Owners of this robot vacuum lift the fine filter out and tap it clean, so its paper needs a frame; 100,000 a year.

Datum is the filter's centre, with heights from the floor. The pleated paper pack is 92.8 × 50.8 mm and 6.6 mm thick, and its lower face lies at 56.5 mm on a sponge. The well round it measures 100 × 58 mm. A foam strip 3 mm thick goes round the frame from 58 to 61 mm and should be squeezed by a third. Four pegs, 3 mm in diameter, come down from the cover at (±46.2, ±18) mm and end at 64.5 mm; they hold the filter in place.

Air flows upward. With the paper clogged, the fan's full 2,800 Pa pushes it up against the frame. Block as little of the flow as you can. The air is dry and dusty.

The foam should end up 2 mm thick, so the frame's outside is the well less 2 mm all round: 96 × 54 mm. A wall of 1.5 mm then just takes the paper pack, which is bonded in from below.

The suction pushes the paper upward, so the support belongs on top: a grid 1.4 mm thick, from 63.1 to 64.5 mm, level with the ends of the pegs. It has 18 windows of 27.7 × 6.4 mm, which leave about two thirds of the paper's area open.

The two cross ribs are 2 mm wide and work hardest. With the paper fully clogged each carries 3.8 N over 45.6 mm. Taken as a beam with free ends, that is 33 MPa, close to what ABS bears; the joined ends and the long ribs relieve it. The margin round the grid is 4.5 mm at the ends, so the pegs land on solid plastic.

ABS is enough for dry air. It is gated at one end.

CAD program (CadQuery, mm):

```python
"""Filter frame."""

import cadquery as cq

DRAFT = 0.6
FILTER_SIZE = (96, 54)
FILTER_Z = (53, 53.5, 56.5, 64.5)

low, high = FILTER_Z[2:]
pane = ((FILTER_SIZE[0] - 7) / 3, (FILTER_SIZE[1] - 7) / 6)

outline = cq.Sketch().rect(*FILTER_SIZE).vertices().fillet(2)
frame = cq.Workplane("XY", origin=(0, 0, low)).placeSketch(outline).extrude(high - low, taper=DRAFT)

cavity = (
    cq.Workplane("XY", origin=(0, 0, low))
    .rect(FILTER_SIZE[0] - 2 * 1.5, FILTER_SIZE[1] - 2 * 1.5)
    .extrude(high - 1.4 - low, taper=DRAFT)
)
windows = (
    cq.Workplane("XY", origin=(0, 0, high))
    .rarray(pane[0], pane[1], 3, 6)
    .rect(pane[0] - 2, pane[1] - 1.4)
    .extrude(-2)
)

result = frame.cut(cavity).cut(windows)
```
